- Job: a straight frame member of a small drawing robot. Two serve as keels and one as a cross member.
- Datum: the first hole's axis. Connections lie on an 8 mm grid up to 96 mm.
- As a keel: pins at 16, 40 and 96 mm, and a cross axle 4.75 mm over its tips passing through at 88 mm.
- As a cross member: pins at 0, 16, 32, 64, 80 and 96 mm.
- The pins need 4.85 mm holes with 6.2 x 0.8 mm counterbores, in faces 7.8 mm apart.
- Neighbouring layers and rows repeat every 8 mm.
- Worst load: a motor crank stalls against the keel's edge at 0 mm with 63 N, in the plane of the holes and across the row.
- Children reuse it in other builds, indoors.
- Needed: 300,000 a year.

The connections run from 0 to 96 mm, so a hole at every grid point gives 13 and leaves the piece useful in other builds. I mould it in ABS, which is tough and holds size well enough for snap pins.

The width is 7.4 mm, which leaves 0.6 mm to a parallel neighbour. The stalled crank acts 16 mm beyond the nearest pin: 63 N x 16 mm is about 1,000 N mm. The section through a hole has about 46 mm³, so the stress is 22 MPa, which ABS carries for an occasional stall.

A solid bar would sink between its holes. Two pockets from each face, 2.9 mm deep, leave a 2 mm web there, 1 mm outer walls and a 2.8 mm middle rib. The mould parts at mid-thickness and both halves draft by 0.6 degrees, so the beam has no front or back. The gate sits in a side, away from the faces that meet other beams.

The model, in build123d:

```python
"""Beam 13."""

import math
from functools import cache
from build123d import *

def bearing(start, end):
    return math.degrees(math.atan2(end[1] - start[1], end[0] - start[0]))


PITCH = 8.0
HOLE_D = 4.85
CBORE_D, CBORE_DEPTH = 6.2, 0.8
BEAM_W, BEAM_T = 7.4, 7.8
CORING_W, CORING_WEB, CORING_RING_D, CORING_DEPTH = 5.4, 2.8, 8.1, 2.9
AXLE_D, AXLE_RIB = 4.75, 1.8
AXLE_GRIP = 0.02
GRIP_LAND, RIB_LAND, RIB_PLAY = 0.8, 3, 0.02  # in a cross hole: the length that grips the tips, with about 10 N; length and play at the ribs
LEAD_IN = 0.8
PLAY = 0.2  # between neighbours on the grid, and in running fits
DRAFT = 0.6
SLOPE = math.tan(math.radians(DRAFT))
CUT = Mode.SUBTRACT


def row(count):
    return [(PITCH * k, 0) for k in range(count)]


def discs(spots, diameter):
    with BuildSketch() as sketch:
        with Locations(*spots):
            Circle(diameter / 2)
    return sketch.sketch


def outline(*points):
    """A polygon that faces up, whichever way round its points run."""
    turn = sum(a[0] * b[1] - b[0] * a[1] for a, b in zip(points, [*points[1:], points[0]]))
    with BuildSketch() as sketch:
        Polygon(*(points if turn > 0 else points[::-1]), align=None)
    return sketch.sketch


def strap(path, width=BEAM_W):
    """A round-ended band along a path of points."""
    with BuildSketch() as sketch:
        for a, b in zip(path, path[1:]):
            with Locations(((a[0] + b[0]) / 2, (a[1] + b[1]) / 2)):
                SlotCenterToCenter(math.dist(a, b), width, rotation=bearing(a, b))
    return sketch.sketch


def cross(length, width):
    with BuildSketch() as sketch:
        Rectangle(length, width)
        Rectangle(width, length)
    return sketch.sketch


def drafted(sketch, start, end, lean=DRAFT):
    """The sketch extruded from one height to another, up or down, and narrowing by the mould's draft as it goes."""
    base, way = Plane.XY.offset(start), math.copysign(1, end - start)
    solids = []
    for face in sketch.faces():
        with BuildPart() as feature:
            extrude(base * face, abs(end - start), dir=(0, 0, way))
            if lean:
                draft([side for side in feature.faces() if abs(side.normal_at().Z) < 0.5], base, way * lean)
        solids.append(feature.solid())
    return Compound(solids)


def turned(*points):
    """The profile (radius, height) revolved about z."""
    with BuildPart() as feature:
        revolve(Plane.XZ * outline(*points), Axis.Z)
    return feature.part


@cache
def pin_hole():
    """The room of one pin hole, along z: narrowest in the middle, with a counterbore at each face."""
    seat = BEAM_T / 2 - CBORE_DEPTH
    half = [(HOLE_D / 2 + seat * SLOPE, seat), (CBORE_D / 2, seat), (CBORE_D / 2 + 0.04, PITCH / 2), (0, PITCH / 2)]
    return turned(*[(r, -z) for r, z in half[::-1]], (HOLE_D / 2, 0), *half)


def cross_socket(depth, land=GRIP_LAND / 2):
    """The room for an axle, from its mouth at z = 0 downward. The cross carries the torque; it tapers to a short land that grips the axle's tips."""
    mouth_r, land_r, lead = (AXLE_D + PLAY) / 2, (AXLE_D - AXLE_GRIP) / 2, depth - min(RIB_LAND, depth - LEAD_IN)
    with BuildPart() as room:
        add(drafted(cross(2 * AXLE_D, AXLE_RIB + RIB_PLAY + PLAY), 0, -lead, math.degrees(math.atan(PLAY / 2 / lead))))
        extrude(room.faces().sort_by(Axis.Z)[0], depth - lead)
        add(turned((0, 0), (mouth_r, 0), (land_r, land - depth), (land_r, -depth), (0, -depth)), rotation=(0, 0, 45), mode=Mode.INTERSECT)
    return room.part


@cache
def cross_hole(length):
    with BuildPart() as room:
        add(Pos(0, 0, length / 2) * cross_socket(length / 2))
        mirror(about=Plane.XY)
    return room.part


@cache
def coring():
    """The two pockets between two holes of a beam."""
    with BuildSketch() as waist:
        Rectangle(PITCH / 2, CORING_W)
        add(discs([(-PITCH / 2, 0), (PITCH / 2, 0)], CORING_RING_D), mode=CUT)
        Rectangle(PITCH, CORING_WEB, mode=CUT)
    return drafted(waist.sketch, BEAM_T / 2, BEAM_T / 2 - CORING_DEPTH)


def between(spots):
    """The places of the pockets between neighbouring holes."""
    return [Location(((a[0] + b[0]) / 2, (a[1] + b[1]) / 2, 0), bearing(a, b)) for a, b in zip(spots, spots[1:]) if math.dist(a, b) < PITCH + PLAY]


def beam(path, holes, cross_holes=(), knee=None):
    """A kit beam along path, drafted both ways from its middle and cored from both faces."""
    with BuildPart() as piece:
        add(drafted(strap(path), 0, BEAM_T / 2))
        with Locations(*between([*cross_holes, *holes])):
            add(coring(), mode=CUT)
        if knee:
            add(drafted(strap(knee, HOLE_D), BEAM_T / 2, 0), mode=CUT)
        mirror(about=Plane.XY)
        with Locations(*holes):
            add(pin_hole(), mode=CUT)
        for spot in cross_holes:
            add(Pos(*spot) * cross_hole(BEAM_T), mode=CUT)
    return piece.part


def straight_beam(count):
    return beam([(0, 0), row(count)[-1]], row(count))


@cache
def make_beam_13():
    return straight_beam(13)


result = make_beam_13()
```
